Please design the link between the pan and roll motors of a drone's camera gimbal.

Datum: the point where roll and tilt axes cross; y to the rear, z up.
- Pan motor: stands on your part at y = 12, z = 61, axis vertical. Screw to the rear, leads to the front.
- Roll motor: its back seats on your part at y = 67.8, z = 0, facing forward. Screw at the bottom, leads at the top.
- Both are 28 mm across, with three M2 screws on a 19 mm circle, leads on the same circle and cables through the centre. The cables run from one motor to the other along your part, out of sight.
- The plate above has a skirt and two stops, which begin 3.2 mm above the pan seat, at radii of 15 to 18.7 mm. The stops' faces lie 2 mm beyond 105 degrees each way.
- A yoke, 16 mm high and reaching back to y = 52, rolls 45 degrees each way.
- A cap 33 mm across is glued on behind each motor's seat, over the screws and cables. Its lip goes 1.2 mm into a 30 mm bore.

It carries 0.3 kg near the datum, with 5 g landings, in rain. 10,000 a year.

Landings put about 15 N at the datum, 68 mm ahead of the roll seat, so the arm sees 1 N m and any flex would blur the picture. I choose a die casting in aluminium A380: a stiff hollow shape with seats for both motors in one piece, then painted.

A sloping neck 20 mm wide joins two round cups of 33 mm. It is a channel, open toward the camera, with side walls of about 2 mm. The cables lie inside, and the tool's core needs no slide to form it. The neck stays high enough that the yoke passes under it at 45 degrees of roll.

Each seat is 2.3 mm thick, with the screw heads and crossing cables in a recess behind it. A 5 mm notch lets the cables out of each recess into the channel. The roll motor's notch also breaks through the back of the neck, because its core leaves that way. Left open, it would be a window above the cap, 5 mm wide and 5.5 mm high, which shows the cables and lets rain into the recess, which has no drain. So I have this notch filled with grey neutral-cure silicone, which doesn't corrode the metal. It goes in round the laid cables before the cap is glued on, flush with the neck's back and clear of the 30 mm bore, which the cap's lip needs. It also stops water that runs down the cables in the channel.

Round the pan motor a rim rises 2.5 mm, just short of the skirt above, which leaves a narrow gap against rain. A lug 4 mm wide behind it meets the stops at 105 degrees.

The part in CadQuery (millimetres):

```python
"""Pan arm. It is built about the brief's datum; PAN_Y to TILT_Z and ROLL_Y count from the aircraft's own origin."""

import math
import cadquery as cq

PAN_Y, PAN_Z, TILT_Y, TILT_Z = -156, 121, -168, 60
PAN_LUG = (2, 16.9, 18.6)
AXIS_HOLES = [(9.5 * math.cos(a), 9.5 * math.sin(a)) for a in map(math.radians, (90, 210, 330))]
AXIS_WIRE = (0, -9.5)
SEAT_T = 2.3
ROLL_Y = -100.2                 # back of the roll motor
NECK_FOOT = 16.7                # the pan arm's neck leaves its cup this far above the roll axis


def slab(points, width):
    """A (y, z) outline with round corners (a third number is that corner's radius), centred across x."""
    body = cq.Workplane("YZ").polyline([p[:2] for p in points]).close().extrude(width / 2, both=True)
    for corner in points:
        if len(corner) > 2:
            body = body.edges(cq.selectors.NearestToPointSelector((0, corner[0], corner[1]))).fillet(corner[2])
    return body


def rib(x0, x1, y0, y1, root, tip, draft=0.6):
    """A drafted rib or pad; the sizes hold at its root."""
    return (
        cq.Workplane("XY", origin=((x0 + x1) / 2, (y0 + y1) / 2, root))
        .rect(x1 - x0, y1 - y0)
        .extrude(tip - root, taper=draft)
    )


def rod(d, at, length, draft=0):
    """A round boss or core pin, upright; draft narrows it along its length."""
    return (
        cq.Workplane("XZ", origin=at)
        .polyline([(0, 0), (d / 2, 0), (d / 2 - length * slope(draft), length), (0, length)])
        .close()
        .revolve(360, (0, 0), (0, 1))
    )


def slope(degrees):
    return math.tan(math.radians(degrees))


ROLL_ON_GIMBAL = cq.Plane(origin=(0, ROLL_Y - TILT_Y, 0), xDir=(-1, 0, 0), normal=(0, -1, 0))
PAN_ON_GIMBAL = cq.Plane(origin=(0, PAN_Y - TILT_Y, PAN_Z - TILT_Z))
CUP_R = 16.5
CUP_DEPTH = 3


def seat_holes(place, z0, z1):
    """Screw holes and the cables' ways in the seat of a gimbal motor; z is measured along that motor."""
    return (
        cq.Workplane(place).workplane(offset=z0)
        .pushPoints(AXIS_HOLES).circle(2.3 / 2)
        .pushPoints([(0, 0)]).circle(6 / 2)
        .pushPoints([AXIS_WIRE]).circle(4 / 2)
        .extrude(z1 - z0)
    )


y, z = PAN_Y - TILT_Y, PAN_Z - TILT_Z
seat = ROLL_Y - TILT_Y
back = seat + SEAT_T + CUP_DEPTH

# From the roll motor's cup up to the pan motor's, as (y, z).
neck_underside = [(back - 5.3, NECK_FOOT), (y + 18, z - 7, 8), (y + 8, z - 7)]
section = [(y + 8, z + 2), (y + 26, z + 2, 12), (back - 0.7, 24, 8), (back - 0.3, 8), (back - 5.3, 8), *neck_underside]
inside = [(y + 8, z - 2.3), (y + 24, z - 1, 10), (back - 5.9, 26, 2), (back - 5.7, 16.8), (back - 30, 16.8), (y + 8, 30)]

neck = slab(section, 24).intersect(rib(-10, 10, 0, 90, 5, z + 3, draft=1))
channel = slab(inside, 24).intersect(rib(-7.8, 7.8, y + CUP_R - 1, 90, 5, z + 3, draft=1))

pan_cup = (
    cq.Workplane("XZ", origin=(0, y, 0))
    .polyline([(0, z - 7), (CUP_R, z - 7), (CUP_R - 0.15, z + 2.5), (0, z + 2.5)])
    .close()
    .revolve(360, (0, 0), (0, 1))
)
roll_cup = cq.Workplane(ROLL_ON_GIMBAL).circle(CUP_R).extrude(-(SEAT_T + CUP_DEPTH))

arm = (
    neck.cut(channel)
    .union(pan_cup)
    .union(roll_cup)
    .union(rib(-PAN_LUG[0], PAN_LUG[0], y + PAN_LUG[1], y + PAN_LUG[2], z + 1.5, z + 5.2))  # it meets the damper plate's stops
    .cut(rod(2 * CUP_R - 3.2, (0, y, z), 5, -1.5))
    .cut(rod(2 * CUP_R - 3, (0, y, z - 7), 7 - SEAT_T, 1.5))
    .cut(rib(-2.5, 2.5, y + 12, y + 19, z - 8, z - 3, draft=2))
    .cut(seat_holes(PAN_ON_GIMBAL, -SEAT_T - 1, 1))
)

cup = cq.Workplane(ROLL_ON_GIMBAL).workplane(offset=-SEAT_T).circle(CUP_R - 1.5).extrude(-40)
rim = cq.Workplane(ROLL_ON_GIMBAL).workplane(offset=-SEAT_T - CUP_DEPTH).circle(CUP_R + 0.2).extrude(-40)
notch = slab([(seat + SEAT_T, 12), (110, 12), (110, 22), (seat - 2, 22), (seat - 2, 17), (seat + SEAT_T, 17)], 5)  # filled with silicone once the cables are laid
motor = cq.Workplane(ROLL_ON_GIMBAL).circle(CUP_R).extrude(110)

arm = (
    arm.cut(cup)
    .cut(rim)
    .cut(notch)
    .cut(seat_holes(ROLL_ON_GIMBAL, 0, -SEAT_T - 1))
    .cut(motor)
)

result = arm
```
